On the underside of a scissors pivot, one small part has two jobs: it spreads the riveted end of the pivot pin over the blade, and it gives a snap-on cap something to hold.

Heights are from the blade's outer face, on the pin's axis.

- The pin's 3.5 mm tenon comes through the blade and is spun over this part into a tail 5 mm across and 0.9 mm high.
- The cap needs a round rim 11 mm across, its underside 1.2 mm above the blade. Below that rim, the cap's barbs reach in to 10.2 mm across.
- The cap's inside leaves at least 3 mm of height over the blade.

The pin pulls with up to about 230 N from a spring at rest. The cap must stand a 50 N pull. Hot water and detergent get in. Make 200,000 a year.

A flat disc on the blade would leave no room for barbs beneath its rim, and a solid collar would have to be turned. Dishing thin strip gives both levels in one stamping, so I use 0.76 mm stainless 304, which also stands the wash.

The floor lies flat on the blade over a 6.5 mm circle. Its 3.6 mm hole clears the tenon by 0.1 mm, and the 5 mm tail sits on it with room to spare. From there the wall climbs at 45 degrees by 1.2 mm and turns out into a flat rim 11 mm across.

The underside of that rim is flat from 8.9 mm outward. The barbs reach in only to 10.2 mm, so they clear the wall by 0.65 mm all round. The whole part is just under 2 mm high, and the tail stays below the level of the rim.

CAD program (CadQuery, mm):

```python
"""Washer. Dished: its floor lies on the plain blade, and its rim stands clear for the cap's barbs."""

import cadquery as cq

BLADE_T = 1.4  # ground from 1.52 strip
TENON_D = 3.5
RIM_D, RIM_T, RIM_Z = 11, 0.76, 2.6  # the rim's width and thickness, and the height of its underside from the blade's inner face
WASHER_ID, DISH_D = TENON_D + 0.1, 6.5
DISH_H = RIM_Z - BLADE_T

underside = [(WASHER_ID / 2, 0), (DISH_D / 2, 0), (DISH_D / 2 + DISH_H, DISH_H), (RIM_D / 2, DISH_H)]
washer = (
    cq.Workplane("XZ")
    .polyline(underside + [(r, z + RIM_T) for r, z in underside[::-1]])
    .close()
    .revolve(360, (0, 0, 0), (0, 1, 0))
)

result = washer
```
